An infrared thermometer must watch a spinning, sugar-throwing head through the wall of a stainless basin without its lens getting sticky. Design the passage between them.

Everything lies on one level line; distances are from the lens. The basin's wall, 0.8 mm thick with a 12 mm hole, begins 4.2 mm away. The head's side is 75 mm away. Blades on the head sweep to 53 mm, but lie 11 mm and more under the line. The lens is 6 mm across and sees a cone of 5 degrees in all. Molten threads leave the head in a plane 10.7 mm above the line.

A fan keeps the space on the lens's side at a slight overpressure, and that air is free to use. The basin is rinsed often. The passage must not cut into the thermometer's view. One per machine, 300 machines a year.

The free air can keep the lens clean if it has to flow toward the head, so the passage is an open tube with a gap at the lens. The tube starts 2.5 mm from the lens; air enters there and blows any stray threads back out.

Its size follows from the view. The tube is 25 mm long and ends 27.5 mm from the lens, where the cone is 6 + 2 x 27.5 x tan 2.5° = 8.4 mm across. A 10 mm bore leaves 0.8 mm all round. With a 1 mm wall the outside is 12 mm, which fits the wall's hole and stays 4.7 mm under the plane of the threads.

About 22 mm of it stands inside the basin, which shelters the lens from splashes at an angle and keeps well clear of the blades.

It is sawn from 304 tube, welded into the wall, and coated with the basin against sticking.

The model, in build123d:

```python
"""Sight tube. z runs along the level line toward the head; z = 0 is the tube's lens end, 2.5 mm from the lens."""

from build123d import *

UP = (0, 0, 1)
CUT = Mode.SUBTRACT
BASIN_TUBE = 12
SIGHT_WALL = 1
SIGHT_L = 25


def rods(d, points, along, length, mode=Mode.ADD):
    add([Solid.make_cylinder(d / 2, length, Plane(origin=p, z_dir=along)) for p in points], mode=mode)


def disc(d, z0, z1, mode=Mode.ADD):
    rods(d, [(0, 0, z0)], UP, z1 - z0, mode)


d = BASIN_TUBE
wall = SIGHT_WALL
length = SIGHT_L

with BuildPart() as tube:
    disc(d, 0, length)
    disc(d - 2 * wall, 0, length, CUT)

result = tube.part
```
